- Stops a fitter from unscrewing a cushion needle all the way, so that 8 bar air can't throw it out of the cylinder cap.
- It sits in a round recess in the aluminium cap, 11.00 mm in diameter and 3.0 mm deep from the top face. Nothing may stand above that face.
- Below the recess the needle's head, 7.85 mm across with 0.3 mm chamfers, rises against it.
- A screwdriver must still reach the slot in that head.
- Air can push the needle outward with about 40 N if its thread is worn.
- It is fitted once and stays in for the cap's life. With two per clamp, 6,000 are needed each year.

A plain pressed ring is enough for the air's push of 40 N (0.8 MPa on an 8 mm bore), but not for a fitter who keeps turning. A thread or circlip would need another cut in the cap.

The needle's M6 x 0.75 thread works as a jack: at 2 N m, a firm twist of a screwdriver, and a friction of 0.15, it drives the head against the ring with about 1.8 kN. A plain ring's press fit gives at most 110 MPa over the 2.4 mm between its lower chamfer and one at the recess's mouth, which holds 1.4 kN at the same friction. So a plain ring could be forced out, about 0.4 kN short. That is why the upper edge has a 0.5 mm chamfer too: once the ring is in, the cap's rim is staked down into it all round. This lip alone holds about 2.8 kN (17 mm² at 160 MPa in shear), and nothing stands above the face. The cap's designer is asked to leave out the 0.3 mm chamfer at the recess's mouth, so that the rim has all its metal for the lip.

The outside is 11.05 mm, so 0.05 mm of interference grips the recess. A 0.3 mm chamfer on the lower edge starts it straight. At 3 mm thick it fills the recess and ends flush.

The opening is the one free choice. It must be smaller than the flat of the needle's head, 7.25 mm inside the chamfer, and wide enough for a blade. At 6 mm the head has a ledge of about 0.6 mm all round to stop against, and a screwdriver up to nearly 6 mm wide goes through.

The ring is turned from 6061-T6 bar and tumbled. Being aluminium like the cap, it expands with it and keeps its grip when warm.

The part in CadQuery (millimetres):

```python
"""Needle retainer. z = 0 is its lower face, on the floor of the recess; the cap's top face is at z = 3."""

import cadquery as cq

EDGE, STAKE = 0.3, 0.5  # the cap's rim is staked down into the upper chamfer
RETAINER_D, RETAINER_ID, RETAINER_T, RETAINER_PRESS = 11, 6, 3, 0.05

d = RETAINER_D + RETAINER_PRESS
ring = (
    cq.Workplane("XY")
    .circle(d / 2)
    .circle(RETAINER_ID / 2)
    .extrude(RETAINER_T)
    .edges("<Z and (not %LINE)")
    .edges(cq.selectors.RadiusNthSelector(-1))
    .chamfer(EDGE)
    .edges(">Z")
    .edges(cq.selectors.RadiusNthSelector(-1))
    .chamfer(STAKE)
)

result = ring
```
